This part holds a wheel's gearmotor in the side of a mower's sealed housing and lets the shaft out. Two per mower, 100,000 a year.

Datum: the housing's sealing face on the axle line; distances run outward. The housing offers a 42.3 mm bore with a recess for a 42 × 2 mm O-ring, and four bosses for 3.5 mm screws at ±25 mm both ways. They stand in a pocket 64 mm wide, which reaches 32 mm below the axle and 35 mm above it; the mount must enter it.

The gearbox is 36 mm across. Its face lies 12 mm out, with a 17 mm pilot 2 mm high and four M3 threads on a 28 mm circle. The 10 mm shaft takes a 10 × 17 × 5 mm lip seal.

The wheel turns round this part. Its ribs leave a space 67 mm across from 16 to 26 mm out. Its load acts 30 mm out: 66 N at worst, with 4 N m of torque. Water jets, mud and grass reach the outside; the inside must stay dry.

Strength is not the problem: 66 N × 30 mm over two screws at 50 mm spacing is 20 N each. Sealing and stiffness shape the part, so it is one moulding in glass-filled nylon.

A flange 62.8 mm square and 3 mm thick closes the housing's face. Its 42 mm spigot centres the mount and carries the O-ring. The gearbox slides in from inside and is screwed to a 3 mm end wall.

Those four screw holes pass through the wall and could leak. Two more O-rings, 33 × 1.5 and 19 × 1.5 mm, lie outside and inside the screw circle, in seats 1.15 mm deep that squeeze them by 23%. Water in a screw hole then reaches neither the housing nor the gearbox's bearing.

A short nose holds the lip seal. Round it stands a barrel 60 mm across with a wall of 2.5 mm at its foot and 1.9 mm at its end, 25 mm out, which keeps grass off the shaft.

CAD program (CadQuery, mm):

```python
"""Motor mount. Carries a gearmotor and its shaft seal; z runs out along the axle from the middle of the mower."""

import math
import cadquery as cq

WALL = 2.5  # mouldings
DRAFT = 1  # degrees
FINE_DRAFT = 0.6  # ribs, bosses and bores
SIDES = (-1, 1)
CLEAR_D = 4
M3_CLEAR = 3.4
SLEEVE_Y = 110
GEAR_Y = 122
GEAR_D = 36
GEAR_PCD = 28
GEAR_BOSS = (17, 2)
SHAFT_SEAL_W = 5
SPIGOT_D, SPIGOT_Y, BARREL_D, BARREL_Y, MOUNT_HALF, MOUNT_T, MOUNT_SCREW = 42, 103, 60, 135, 31.4, 3, 25
GEAR_RING = (33, 1.5, 1.15)
PILOT_RING = (19, 1.5, 1.15)


def slope(degrees):
    return math.tan(math.radians(degrees))


def turned(profile):
    """A profile (r, z) revolved about z."""
    return cq.Workplane("XZ").polyline(profile).close().revolve(360, (0, 0, 0), (0, 1, 0))


face, bore, r = SLEEVE_Y + MOUNT_T, GEAR_D / 2 + 0.3, BARREL_D / 2
nose = GEAR_Y + GEAR_BOSS[1] + SHAFT_SEAL_W + 0.5

plate = cq.Sketch().rect(2 * MOUNT_HALF, 2 * MOUNT_HALF).vertices().fillet(6)
mount = cq.Workplane("XY", origin=(0, 0, SLEEVE_Y)).placeSketch(plate).extrude(MOUNT_T, taper=DRAFT)
mount = mount.union(turned([
    (0, SPIGOT_Y), (SPIGOT_D / 2 - 0.5, SPIGOT_Y), (SPIGOT_D / 2, SPIGOT_Y + 1), (SPIGOT_D / 2, face),
    (SPIGOT_D / 2 - 0.2, GEAR_Y + MOUNT_T), (GEAR_BOSS[0] / 2 + 2.3, GEAR_Y + MOUNT_T),
    (GEAR_BOSS[0] / 2 + 2.2, nose), (0, nose),
]))
mount = mount.union(turned([(r - WALL, face - 1), (r, face - 1), (r - 0.3, BARREL_Y), (r - WALL + 0.3, BARREL_Y)]))

# shallow grooves along the barrel's outside; they don't break through
groove_h = BARREL_Y + 1 - face
grow = groove_h * slope(FINE_DRAFT)
for s in SIDES:
    mount = mount.cut(
        cq.Workplane("XY", origin=(0, s * (r + 0.7), face))
        .rect(0.8, 2.6)
        .workplane(offset=groove_h)
        .rect(0.8 + 2 * grow, 2.6 + 2 * grow)
        .loft(ruled=True)
    )

mount = mount.cut(turned([
    (0, SPIGOT_Y), (bore + (GEAR_Y - SPIGOT_Y) * slope(0.7), SPIGOT_Y), (bore, GEAR_Y),
    (GEAR_BOSS[0] / 2, GEAR_Y), (GEAR_BOSS[0] / 2, nose), (0, nose),
]))

# O-rings outside and inside the screw holes seal them off from the dry room and from the gearbox's bearing
gear_seat = cq.Workplane("XY", origin=(0, 0, GEAR_Y))
for d, cord, depth in (GEAR_RING, PILOT_RING):
    mount = mount.cut(gear_seat.circle(d / 2 + 1.2 * cord).circle(d / 2 - 0.1).extrude(depth))

mount = mount.cut(gear_seat.polarArray(GEAR_PCD / 2, 45, 360, 4).circle(M3_CLEAR / 2).extrude(MOUNT_T))
mount = mount.cut(
    cq.Workplane("XY", origin=(0, 0, SLEEVE_Y))
    .rarray(2 * MOUNT_SCREW, 2 * MOUNT_SCREW, 2, 2)
    .circle(CLEAR_D / 2)
    .extrude(MOUNT_T)
)

result = mount
```
